Each of the four struts in a pair of knee braces needs a housing for its spring and sliding plunger, standing in a plastic socket on the calf. Heights are above the socket's mouth.
- Socket: 11.1 mm bore, 15 mm deep, 18.2 mm outside; a 3 mm cross pin 7 mm below the mouth.
- Spring, 12.8 mm outside, and a rubber ring, 14 × 1.5 mm, both standing at 4.
- Guide bush: 17 mm outside, 15 long, its ends chamfered 0.15 mm, from 22.5 to 37.5. It must stay in when the plunger's 16.3 mm collar is pushed up against it.
- Plunger: 14.94 mm across, leaving at the top.
- Rubber cover: sleeve bore 17.5 mm relaxed, to be stretched about 6%, with an inward bead 15.7 mm across between 0 and 2.2.
- Load: 200 N down; on the worst strut also 57 N sideways, 51 mm up.
- Sweat. One part for all four places: 40,000 a year.

Everything here is concentric, so the barrel is turned from mild steel S235 in two set-ups, cross drilled and zinc plated. Mild steel also lets the rim be rolled.

An 11 mm stem, 14 long, slips into the socket, and the shoulder above it takes the 200 N. The side load puts 57 N × 51 mm = 2.9 N m on the stem: 22 MPa at the mouth, and about 41 MPa if the section at the cross hole had to bear it all. The cross pin keeps it from lifting out.

The outside is 18.6 mm, which gives the cover its 6% stretch, with a 16.6 mm groove for its bead. That leaves 0.8 mm round the bush's 17 mm seat. Below the seat the bore is 16.7 mm, which lets the collar pass but would by itself leave a step only 0.15 mm wide. The bush's chamfer would take up all of that, and the bush would have no flat to rest on when the rim is rolled. So the first 1 mm below the seat is a ledge, narrowed to 16.5 mm: that puts 0.1 mm of flat under the bush and leaves the collar 0.1 mm a side. The ledge is kept short because the plunger's 0.06 mm of play in the bush lets the collar swing out by about 0.1 mm at full stroke.

Once the strut is filled, the rim is rolled in to 15.6 mm. It holds the bush without a screw or ring and clears the plunger by 0.33 mm a side.

CAD program (CadQuery, mm):

```python
"""Barrel."""

import cadquery as cq

STROKE = 15
ELBOW_TOP = 64  # station of the socket's mouth, where z = 0; stations are measured down the strut from a point 64 above it
BARREL_D = 18.6
BARREL_WALL = 0.8  # round the guide bush, and in the rim that is rolled over it
BARREL_BORE = 16.7
LEDGE = (16.5, 1)  # under the guide bush, whose chamfer would take up the whole step to the bore: diameter, height
BARREL_FLOOR = 60
GROOVE = (16.6, 2.2)  # between the barrel and its socket's mouth: diameter, width
RIM_BORE = 15.6
RIM_LENGTH = 1.35  # before it is rolled
STEM_D = 11
STEM = 14
STEM_PIN = 7  # below the socket's mouth
BUFFER = (14, 1.5)  # O-ring that ends the stroke, tight in the bore and down on its floor: bore, cord
GUIDE = (15, 17, 15)  # sleeve bearing to ISO 3547: bore, outside, length
COLLAR = (16.3, 2)  # it lands on the guide bush and on the buffer: diameter, height
PLUNGER_FOOT = BARREL_FLOOR - BUFFER[1] - STROKE
GUIDE_FOOT = PLUNGER_FOOT - COLLAR[1]
BARREL_TOP = GUIDE_FOOT - GUIDE[2] - BARREL_WALL
EDGE_BREAK = 0.3
LEAD = 0.4
CROSS_PIN_D = 3  # ISO 8752
rolled = True

z = lambda station: ELBOW_TOP - station
r, seat, top = BARREL_D / 2, GUIDE[1] / 2, z(BARREL_TOP) - BARREL_WALL

profile = cq.Workplane("XZ").polyline([
    (0, -STEM), (STEM_D / 2 - LEAD, -STEM), (STEM_D / 2, LEAD - STEM), (STEM_D / 2, 0), (GROOVE[0] / 2, 0),
    (GROOVE[0] / 2, GROOVE[1]), (r, GROOVE[1])])
if rolled:
    rim_r = BARREL_WALL - 0.1
    profile = (
        profile.lineTo(r, top + BARREL_WALL - rim_r)
        .tangentArcPoint((r - rim_r, top + BARREL_WALL), relative=False)
        .lineTo(RIM_BORE / 2, top + BARREL_WALL)
        .lineTo(RIM_BORE / 2, top)
    )
else:
    profile = (
        profile.lineTo(r, top + RIM_LENGTH)
        .lineTo(seat + EDGE_BREAK, top + RIM_LENGTH)
        .lineTo(seat, top + RIM_LENGTH - EDGE_BREAK)
    )
barrel = (
    profile.lineTo(seat, top)
    .lineTo(seat, z(GUIDE_FOOT))
    .lineTo(LEDGE[0] / 2, z(GUIDE_FOOT))
    .lineTo(LEDGE[0] / 2, z(GUIDE_FOOT) - LEDGE[1])
    .lineTo(BARREL_BORE / 2, z(GUIDE_FOOT) - LEDGE[1])
    .lineTo(BARREL_BORE / 2, z(BARREL_FLOOR))
    .lineTo(0, z(BARREL_FLOOR))
    .close()
    .revolve(360, (0, 0, 0), (0, 1, 0))
)
cross_pin = cq.Workplane("YZ", origin=(0, 0, -STEM_PIN)).circle(CROSS_PIN_D / 2).extrude(STEM_D, both=True)

result = barrel.cut(cross_pin)
```
